We need the main shaft of a hand-charged breaker mechanism, 1,000 a year. It turns in three 4 mm wide bushes of 20.1 mm bore that begin 10, 54 and 108 mm right of the breaker's centre plane. On the same scale it carries a loose handle arm (-10 to -6, bore 20.1) and, turning with it, a ratchet (-5.2 to 9.8), a drive cam (23.5 to 31.5), a spring cam (76 to 84) and a stop arm (93.5 to 99.5), all bored 20.06 with a flat 8.53 from the axis. The spring cam presses on it with up to 3.6 kN, the torque reaches 39 N m, and it has to stay put endways and go in from the left; indoor use, 5,000 operations.

The spring's 3.6 kN falls between the second and third bush, 24 mm from one and 30 mm from the other, so the bending moment is 3.6 x 24 x 30/54 = 48 N m. Counting the flatted shaft as only 18.5 mm thick, that is 77 MPa, and the torque adds about 31 MPa of shear. C45 carries this without hardening.

It is turned from bar, 131 mm long, and ground where it runs. A 26 mm head at the left keeps the handle arm on; at the right a 19 mm groove just outside the last bush takes a standard circlip. One flat, 8.5 mm from the axis, runs from the ratchet to the right end, so every hub slides on from there already at its angle. The handle arm sits on the round part before it. The price is that the flat also passes through the bushes, and that it drives the hubs without locating them endways; they must be bonded.

The model, in CadQuery:

```python
"""Cam shaft."""

import cadquery as cq

PLATES = (10, 54, 108)
PLATE = 4
SHAFT = 20
SHAFT_FLAT = 8.5
RUN = 0.1
RATCHET_U = -5.2
CAM_HEAD = (-14, -10.1)
CAM_END = PLATES[2] + PLATE + 5
CIRCLIP, CIRCLIP_GROOVE, CIRCLIP_U = 1.2, 19, PLATES[2] + PLATE + 0.2  # DIN 471, for a shaft of 20

shaft = (
    cq.Workplane("XZ")
    .polyline([
        (0, CAM_HEAD[0]),
        (13, CAM_HEAD[0]),
        (13, CAM_HEAD[1]),
        (SHAFT / 2, CAM_HEAD[1]),
        (SHAFT / 2, CAM_END - 1.5),
        (SHAFT / 2 - 0.6, CAM_END),
        (0, CAM_END),
    ])
    .close()
    .revolve(360, (0, 0, 0), (0, 1, 0))
)

groove = (
    cq.Workplane("XY", origin=(0, 0, CIRCLIP_U - RUN))
    .circle((SHAFT + 1) / 2)
    .circle(CIRCLIP_GROOVE / 2)
    .extrude(CIRCLIP + RUN)
)

flat = (
    cq.Workplane("XY", origin=(0, 0, RATCHET_U))
    .moveTo((SHAFT_FLAT + SHAFT) / 2, 0)
    .rect(SHAFT - SHAFT_FLAT, 2 * SHAFT)
    .extrude(CAM_END - RATCHET_U)
)

result = shaft.cut(groove).cut(flat)
```
